The cast base of a robot arm is bolted down on this part, which closes a welded steel box.

Positions are in mm from the centre of the seating face:

- Base: eight M20 bolts at (±205, ±159) and (±159, ±205), which reach 26 below the face.
- Two 12 mm dowels, a round one at (−170, −170) and a flatted one at (170, 170), fix the base's position; each goes 15 deep.
- Box below: 535 square outside, walls 20 thick.
- The face must be flat after the box has been welded.
- Nobody can hold a nut inside the box.
- Overturning moment: 18 kN m in service, 32 kN m once in a crash.
- Yearly need: 1,200.

With no access for nuts, the bolts need threads in the plate itself. It is 28 mm thick when finished, so all 26 mm of each bolt's end, 1.3 diameters, is in thread, and the holes can be tapped right through.

All eight bolts lie 259 mm from the centre. The crash moment pulls the worst one with 32,000 / (4 × 0.259) = 31 kN. If that spreads at 45° toward the wall, it bends the plate to 3F/t² = 118 MPa, about half the yield of S235.

The blank is plasma-cut to 535 × 535 mm, flush with the box, and has a 120 mm vent in the middle. Welding pulls a plate out of flat, so facing, tapping and reaming wait until the box is welded. The two dowel holes are reamed to 12 mm and lie on a diagonal, 481 mm apart; the flatted dowel lets that distance stray a little between plate and base.

The part in FreeCAD (millimetres):

```python
"""Pedestal top."""

import FreeCAD as App
import Part
from FreeCAD import Vector

PEDESTAL = 535
PEDESTAL_TOP = 28
PEDESTAL_VENT = 120
FOOT_BOLT = (205, 159)


def corners(dx, dy):
    return [(dx / 2, dy / 2), (-dx / 2, dy / 2), (-dx / 2, -dy / 2), (dx / 2, -dy / 2)]


FOOT_BOLTS = corners(2 * FOOT_BOLT[0], 2 * FOOT_BOLT[1]) + corners(2 * FOOT_BOLT[1], 2 * FOOT_BOLT[0])
FOOT_DOWELS = [(-170, -170), (170, 170)]


def rods(d, depth, at=((0, 0),)):
    """Cylinders that cut from just above the top face down to the depth."""
    return [Part.makeCylinder(d / 2, depth + 1, Vector(x, y, -depth)) for x, y in at]


def make_pedestal_top():
    top = Part.makeBox(PEDESTAL, PEDESTAL, PEDESTAL_TOP, Vector(-PEDESTAL / 2, -PEDESTAL / 2, -PEDESTAL_TOP))
    cuts = rods(PEDESTAL_VENT, PEDESTAL_TOP + 1)
    # foot bolts: M20, threaded right through
    cuts += rods(20, PEDESTAL_TOP + 1, FOOT_BOLTS)
    # dowels: drilled, then reamed to 12
    cuts += rods(12 - 0.2, 15 + 2, FOOT_DOWELS)
    cuts += rods(12, 15, FOOT_DOWELS)
    for cut in cuts:
        top = top.cut(cut)
    return top


result = make_pedestal_top()
Part.show(result)
```
